Joins a mower's cutting disc to its motor shaft. Datum: the hub's lower face, on which the disc seats; z is up along the shaft.

- Shaft: 8 mm with a flat (7 mm over it), from its end at z = 4.5 to a 10 mm shoulder at z = 12.5; M4 thread in its end.
- The end screw takes a 12 x 1 mm washer. Neither may stand below z = 0, where the disc covers them.
- Disc: centres on a 38 mm diameter, held by three M4 x 10 screws on a 13.5 mm radius, through 3.5 mm of plastic.
- A rubber shaft seal, 14.4 mm across, needs a flat backing at z = 12.5. A fixed collar round it has a bore of 21.5 mm and ends at z = 11.
- 0.27 N m peak at 2,800 rpm; 26 N out of balance if a blade is lost.
- Hosed from below. 50,000 a year.

The hub must run true and pass torque through a flat. At this number a stainless powder part suits it: the flatted bore comes straight from the press, with no broaching, and it can stand the wet. Only the three disc holes are drilled and tapped afterwards.

The bore fits the shaft with 0.04 mm. Torque bears on half the flat, 2.65 mm wide and 8 mm long: 270 / (½ x 2.65 x 8 x 1.77) = 14 MPa at the peak.

The end screw pulls the hub against the shaft's shoulder, which squares the disc and sets its height. Its recess is 13 mm across and 4 mm deep. The shaft ends 0.5 mm above the recess's floor, so the washer clamps the hub and not the shaft.

The flange is 38 mm across and 7 mm thick, enough for the 6.5 mm of thread that the disc's screws reach. Above it an 18 mm boss rises to 12.5 mm. It backs the whole seal and turns inside the collar with 1.7 mm to spare.

The part in FreeCAD (millimetres):

```python
"""Disc hub."""

import math
import FreeCAD as App
import Part
from FreeCAD import Vector

WALL = 3.5
DISC_SCREW_R = 13.5
DISC_HUB_Z, DISC_HUB, HUB_RECESS = 53, (38, 7, 18), (13, 4)  # flange d and height, boss d; room for the end screw
DISC_FIT = 0.04
CUP_Z = 68.5
CUTTER_SHAFT = (8, 7, 14.5)
CUTTER_PILOT_L = 2
V_RING_W = 4.5


def polar(r, degrees):
    return r * math.cos(math.radians(degrees)), r * math.sin(math.radians(degrees))


def post(at, d, z0, z1):
    """A round post, d across."""
    return Part.makeCylinder(d / 2, z1 - z0, Vector(*at, z0))


def circle_of(r, count, start=0):
    return [polar(r, start + 360 * k / count) for k in range(count)]


def d_shape(d, flat, z0, z1):
    """A shaft with a flat toward +x."""
    x = flat - d / 2
    return post((0, 0), d, z0, z1).cut(Part.makeBox(d, 2 * d, z1 - z0, Vector(x, -d, z0)))


DISC_BOLTS = circle_of(DISC_SCREW_R, 3, -90)
MOTOR_Z = CUP_Z + WALL
V_RING_Z = MOTOR_Z - CUTTER_PILOT_L - V_RING_W
DISC_HUB_H = V_RING_Z - DISC_HUB_Z
hole = 4

(d, flange, boss_d), high, (shaft, flat, _) = DISC_HUB, DISC_HUB_H, CUTTER_SHAFT
hub = post((0, 0), d, 0, flange).fuse(post((0, 0), boss_d, 0, high)).removeSplitter()
hub = hub.cut(d_shape(shaft + DISC_FIT, flat + DISC_FIT, -1, high + 1))
hub = hub.cut(post((0, 0), HUB_RECESS[0], -1, HUB_RECESS[1]))
for p in DISC_BOLTS:
    hub = hub.cut(post(p, hole, -1, flange + 1))

result = hub.removeSplitter()
Part.show(result)
```
